Cartons on a belt conveyor are steered by a rail on each side. Design the support that holds such a rail from the conveyor's side frame.

Heights are above the floor; sideways, measure inward from the frame's outer face.

- Frame: M6 threads in its outer face at 450 and 490 mm, one above the other. Its top edge is at 577 mm.
- Rail: a flat steel bar, 30 mm high, whose back lies 83 mm inward. An M6 screw goes through your part and this bar at 660 mm.
- Cartons run beyond the rail; the space behind it is free.

A skewed carton pushes the rail outward with 100 N, and one support may have to take it all. Cartons should not shift by more than 2 mm. Dry hall, wiped down now and then, hands nearby. We build 800 a year.

The load path climbs the frame, steps in over its edge and climbs again to the rail. One strip with two bends does that, without a weld.

I take 304, 40 × 6 mm. The push acts 170 mm above the upper frame screw, which is 17 N m. At that screw's hole 33.4 mm of width is left, so the stress is 17,000 / (33.4 × 6² / 6) = 85 MPa. The rail gives way by about 1.3 mm. With 5 mm sheet it would be 2.3 mm, too much.

The step's middle line is at 607 mm, so its underside passes 27 mm over the frame. Bends have a 12 mm inside radius, twice the thickness, which 304 takes easily. The strip ends level with the top of the rail's bar, at 675 mm, and 15 mm below the lower screw.

The blank is laser-cut with three 6.6 mm holes and bent. Tumbling takes off the sharp edges. Stainless needs no coat.

CAD program (FreeCAD, mm):

```python
"""Guide stay. Holds a guide rail over the belt.
Drawn on the conveyor's left side: x = 0 is the conveyor's middle, and the outer face of the side frame, here called cheek, lies at x = -266, with inward toward +x.
z is the height above the floor."""

import FreeCAD as App
import Part
from FreeCAD import Vector

CLEARANCE = {3: 3.4, 4: 4.5, 5: 5.5, 6: 6.6, 8: 9, 10: 11}
CONVEYOR_W = 532
GUIDE_X = 165
GUIDE_Z = 660
GUIDE_T = 12
BACKING_H = 30
BACKING_T = 6
STAY_W = 40
STAY_T = 6
STAY_KNEE = 607
STAY_BOLT_Z = (450, 490)


def drill(diameter, depth, origin):
    return Part.makeCylinder(diameter / 2, depth, origin, Vector(-1, 0, 0))


def on_cheek(y, z):
    """On the outside of the left cheek."""
    return Vector(-CONVEYOR_W / 2, y, z)


def on_guide(y, out=0):
    """That far behind the left guide's back."""
    return Vector(-GUIDE_X - GUIDE_T - out, y, GUIDE_Z)


def edges_at(shape, corners):
    """Edges along y through those (x, z) corners, centred on y = 0."""
    return [e for e in shape.Edges
            if any((e.CenterOfMass - Vector(x, 0, z)).Length < 0.01 for x, z in corners)]


# Middle line of the sheet's two upright legs
out, inner = -CONVEYOR_W / 2 - STAY_T / 2, -GUIDE_X - GUIDE_T - BACKING_T - STAY_T / 2
half = STAY_T / 2
bottom, top = STAY_BOLT_Z[0] - 15, GUIDE_Z + BACKING_H / 2

outline = [
    (out - half, bottom),
    (out - half, STAY_KNEE + half),
    (inner - half, STAY_KNEE + half),
    (inner - half, top),
    (inner + half, top),
    (inner + half, STAY_KNEE - half),
    (out + half, STAY_KNEE - half),
    (out + half, bottom),
]
points = [Vector(x, -STAY_W / 2, z) for x, z in outline]
section = Part.Face(Part.makePolygon(points + [points[0]]))
stay = section.extrude(Vector(0, STAY_W, 0))

# Bends: inside radius 2 * STAY_T, outside one sheet thickness more
stay = stay.makeFillet(3 * STAY_T, edges_at(stay, [outline[1], outline[5]]))
stay = stay.makeFillet(2 * STAY_T, edges_at(stay, [outline[2], outline[6]]))

for origin in [on_guide(0, BACKING_T)] + [on_cheek(0, z) for z in STAY_BOLT_Z]:
    stay = stay.cut(drill(CLEARANCE[6], STAY_T, origin))

result = stay
Part.show(result)
```
